In a webcam's tilting head, this piece connects the motor's magnet ring and shaft to the head's plastic cup. Datum: the cup's floor; depths run from it toward the motor.

- Cup: Ø19.6 at the floor. The floor is about 1.3 thick and has a Ø6.06 hole with one flat, 2.33 from the centre.
- Three M1.6 × 3 screws come through the floor on a 7 radius, at 55°, 125° and 255° from the flat's normal, clockwise as seen from the head toward the motor. They must not reach the windings.
- Magnet ring: Ø18.4 outside, Ø17 inside, its end at depth 0.8, bonded. The air gap is 0.25.
- Shaft: a Ø2.47 stub, bonded, 2.6 long. Its shoulder stops at depth 1.8 and so sets the bearings' preload.
- Loads: 5.6 mN m from the motor, and 26 N across the shaft when a hand presses on the head.
- We need 200,000 a year.

The air gap is 0.25 mm, so bore, pilot and ring seat must share one axis. On a disc this small I turn all three from 6061-T6 bar in one chucking. Then the flat is milled, and the screw holes are tapped in a jig.

The Ø18.4 rim is 0.8 mm thick and stops the magnet ring at its depth. Behind it a spigot of Ø16.94 centres the ring and leaves a thin film for adhesive.

The body is 1.8 mm thick. That gives the M1.6 threads five turns, and a 3 mm screw through a 1.3 mm floor ends just short of the far face. The same face is the stop for the shaft's shoulder.

A pilot, Ø6 and 1 mm high, enters the cup's floor with 0.03 mm a side and puts the head on the shaft's axis. Its flat lets the hub in at one angle only, so the holes line up. The pilot also lengthens the bore to 2.8 mm, enough for the whole stub.

The part in CadQuery (millimetres):

```python
"""Tilt hub. Joins shaft and magnet ring to the head; z = 0 lies on the floor of the head's cup, with the motor toward -Z, and a flat on the pilot clocks the hub there."""

import math
import cadquery as cq


def around(radius, *angles):
    """Points on a circle, by their angle from the first axis."""
    return [(radius * math.cos(math.radians(a)), radius * math.sin(math.radians(a))) for a in angles]


TILT_ROTOR_D = 18.4
TILT_HUB_T, TILT_RIM_T, TILT_PILOT_D, TILT_PILOT_H, TILT_FLAT = 1.8, 0.8, 6, 1, 2.3
TILT_STUB_D = 2.5
ROTOR_SCREWS = around(7, 55, 125, 255)
YOKE_IRON = 0.7  # wall of the steel ring round the magnets


def profile(*points):
    """Half a section (radius, height) for a revolve about Z."""
    return cq.Workplane("XZ").polyline(points).close()


def across(points):
    """The pattern of the cup's screws, given in the head as (y, z), in the hub's own frame (x, y)."""
    return [(z, y) for y, z in points]


bore, pilot, spigot = TILT_STUB_D / 2, TILT_PILOT_D / 2, TILT_ROTOR_D / 2 - YOKE_IRON - 0.03
disc = (
    profile((bore, TILT_PILOT_H), (pilot - 0.3, TILT_PILOT_H), (pilot, TILT_PILOT_H - 0.3), (pilot, 0), (TILT_ROTOR_D / 2, 0), (TILT_ROTOR_D / 2, -TILT_RIM_T),
            (spigot, -TILT_RIM_T), (spigot, 0.3 - TILT_HUB_T), (spigot - 0.3, -TILT_HUB_T), (bore + 0.1, -TILT_HUB_T), (bore, 0.1 - TILT_HUB_T))
    .revolve(360, (0, 0, 0), (0, 1, 0))
    .cut(cq.Workplane("XY", origin=(0, TILT_FLAT, 0)).box(TILT_PILOT_D, 2, TILT_PILOT_H, centered=(True, False, False)))
    .cut(cq.Workplane("XY").pushPoints(across(ROTOR_SCREWS)).circle(0.8).extrude(-TILT_HUB_T))
)

result = disc
```
